Two of these support a 685 kg battery tray, 806 mm wide, under a cart's deck, one at each end of it. Take the tray's centreline as x 0, its end face as y 0 (outward positive) and its underside as z 0. Upright hanger plates, 16 mm thick, come down to z 0 with inner faces at x ±454, covering y -43 to 57. The tray's foot reaches y 50, and so do guides that stand on this piece. M12 bolts come down at x ±210, y 30, and reach 20 mm below z 0. The floor is 100 mm below z 0, and 50 mm above it must stay free. At 60 carts a year that makes 120.

The job is a short beam of 924 mm between the hangers' middles, with half the battery, 3.4 kN, spread over the tray's 806 mm: 3.4 x (2 x 0.924 - 0.806) / 8 = 0.44 kN m. Flat bar of 100 x 30 mm takes it at 30 MPa, sags about 0.8 mm and stays 70 mm above the floor. A deeper section would only cost clearance.

The width matches the hangers. It puts 43 mm of bar under the tray and leaves 57 mm for foot, guides and bolts. The bar is 970 mm long, so it runs 15 mm past the hangers' outer faces and gives room for a weld there. The 30 mm thickness also takes the M12 threads directly, with 20 mm engaged, so nobody has to hold a nut under the cart. It is S235, sawn, drilled and tapped.

The model, in CadQuery:

```python
"""Bearer. Here x runs outward from the bar's middle, 7 mm beyond the tray's end face; y runs up from the bar's top, and z along the bar from the tray's centreline."""

import cadquery as cq

GIRDER_X = 570
GIRDER_W = 200
GIRDER_IN = GIRDER_X - GIRDER_W / 2
BEND_R = 6
CELL_L = 137
ROWS = 6
TRAY_T = 6
TRAY_L = ROWS * CELL_L + 2 * BEND_R
TRAY_BOLT_X = 210
TRAY_BOLT_AT = 30
BEARER_W, BEARER_T, BEARER_Y = 100, 30, 430
TRAY_BOLT_Y = TRAY_L / 2 + TRAY_T + TRAY_BOLT_AT

SIDES = (1, -1)
BEARER_TAPS = [(s * TRAY_BOLT_X, TRAY_BOLT_Y - BEARER_Y) for s in SIDES]

bearer = (
    cq.Workplane("ZX")
    .rect(2 * (GIRDER_IN + 15), BEARER_W)
    .extrude(-BEARER_T)
    .pushPoints(BEARER_TAPS)
    .hole(12)
)

result = bearer
```
